A kettle's lid must stay on through a steep pour, when water pushes on it with about 1 N, and still come off with a straight pull under 10 N. This ring under the lid does that.

Heights are from the seat on which the lid rests. The mouth is a plain bore of radius 55 with a 2.2 mm rounded entry. Its 0.7 mm rim turns down and ends in a free edge at -10 mm. The lid's 0.5 mm sheet is rolled round the top of your piece, with room out to radius 59.5. To be taken out, the lid rises 45 mm and must then clear a crest 1.7 mm above the seat.

Users push the lid in without looking, up to 3 mm off centre. It lives in steam, and is washed by hand. We need 20,000 a year, and mouths vary slightly from one to the next.

The mouth already has a free edge to catch under, so I need only a little spring. Two opposite dimples, centred 1 mm below that edge, reach 0.1 mm under it; free, they would stand out another 0.05 mm. The ring is 304 stainless, 0.35 mm thick and without slits, so the whole of it springs oval as they pass. I estimate about 10 N on each dimple, still to be tested.

So small a catch can't absorb the spread between mouths. The dimples are therefore struck last, to the gauged mouth.

The ring is drawn as a flanged cup, and its bottom is pierced out. It has 0.3 mm of play a side. Below the dimples a 20 degree cone narrows it by another 3 mm in radius, to gather a lid that starts off centre. The lower edge is folded inwards, so no raw edge meets a washing hand. At 22 mm deep it clears the crest easily.

The model, in OpenSCAD:

```openscad
// Lid skirt.

$fn = 96;
SKIRT_FN = 240;  // facets around the skirt
BEND_STEP = 10;  // degrees per facet of a bend

MOUTH_R = 55;
RIM_DEPTH = 10;
LID_R = 60;
LID_T = 0.5;
SEAM_BEND = 0.65;
SKIRT_T = 0.35;
SKIRT_PLAY = 0.3;
SKIRT_DEPTH = 13.5;
SKIRT_BEND = 1.5;
// a cone leads the skirt into the mouth
LEAD_L = 9;
LEAD_ANGLE = 20;
// its edge is folded inward
HEM_L = 1.8;
HEM_W = 1.05;
HEM_BEND = 0.5;
// opposite each other, so that the whole skirt springs oval
DIMPLES = 2;
DIMPLE_R = 5;
CATCH = 0.1;     // a seated dimple's reach under the rim
PRELOAD = 0.05;  // how much further it springs free
SKIRT_R = MOUTH_R - SKIRT_PLAY;
FOLD_R = LID_R - SEAM_BEND;
DIMPLE_Y = MOUTH_R + CATCH + PRELOAD - DIMPLE_R;
DIMPLE_Z = -RIM_DEPTH - sqrt(pow(DIMPLE_R, 2) - pow(DIMPLE_R - CATCH, 2));

function xy(row) = [row[0], row[1]];
function unit(v) = v / norm(v);

// The points of a bend at a corner between two directions.
function bend(point, before, after, radius) =
    let (
        side = sign(cross(before, after)),
        turn = side * acos(before * after),
        centre = point + unit(after - before) * radius / cos(turn / 2),
        start = atan2(-side * before[0], side * before[1]),
        steps = ceil(abs(turn) / BEND_STEP)
    )
    [for (i = [0:steps])
        let (a = start + turn * i / steps)
        centre + radius * [cos(a), sin(a)]];

// The upright outline of rows of [r, z, radius of that corner].
module profile(rows) {
    n = len(rows);
    polygon([
        for (i = [0:n - 1])
            let (
                last = xy(rows[(i + n - 1) % n]),
                point = xy(rows[i]),
                following = xy(rows[(i + 1) % n]),
                radius = rows[i][2]
            )
            each (radius > 0
                ? bend(point, unit(point - last), unit(following - point), radius)
                : [point])
    ]);
}

// The outline that runs parallel to another, on its left.
function inset(rows, distance) =
    let (
        n = len(rows),
        ways = [for (i = [0:n - 2]) unit(xy(rows[i + 1]) - xy(rows[i]))]
    )
    [for (i = [0:n - 1])
        let (
            before = ways[max(i - 1, 0)],
            after = ways[min(i, n - 2)],
            along = before + after,
            corner = xy(rows[i]) + distance * [-along[1], along[0]] / (1 + before * after),
            radius = rows[i][2]
        )
        [corner[0], corner[1],
         radius > 0 ? radius - distance * sign(cross(before, after)) : 0]];

function reversed(list) = [for (i = [len(list) - 1:-1:0]) list[i]];

module sheet_section(rows, thickness) {
    profile(concat(rows, reversed(inset(rows, thickness))));
}

// [r, z] of a point so far down the skirt's cone.
function cone(length, inward = 0) = [
    SKIRT_R - inward * cos(LEAD_ANGLE) - length * sin(LEAD_ANGLE),
    -SKIRT_DEPTH + inward * sin(LEAD_ANGLE) - length * cos(LEAD_ANGLE)
];

// The balls that shape the dimples.
module dimples(radius) {
    for (i = [0:DIMPLES - 1])
        rotate([0, 0, i * 360 / DIMPLES])
            translate([0, DIMPLE_Y, DIMPLE_Z])
                sphere(r = radius);
}

SKIRT = [
    [SKIRT_R, -SKIRT_DEPTH, SKIRT_BEND],
    [SKIRT_R, LID_T, SKIRT_BEND],
    [FOLD_R, LID_T, 0]
];
HEM = [
    concat(cone(LEAD_L - HEM_L, HEM_W), [0]),
    concat(cone(LEAD_L, HEM_W), [HEM_BEND]),
    concat(cone(LEAD_L), [HEM_BEND])
];

module bore() {
    translate([0, 0, 2 * DIMPLE_Z])
        cylinder(h = -2 * DIMPLE_Z, r = SKIRT_R - SKIRT_T / 2, $fn = SKIRT_FN);
}

module skirt() {
    difference() {
        union() {
            rotate_extrude($fn = SKIRT_FN)
                sheet_section(concat(HEM, SKIRT), SKIRT_T);
            difference() {
                dimples(DIMPLE_R);
                bore();
            }
        }
        dimples(DIMPLE_R - SKIRT_T);
    }
}

skirt();
```
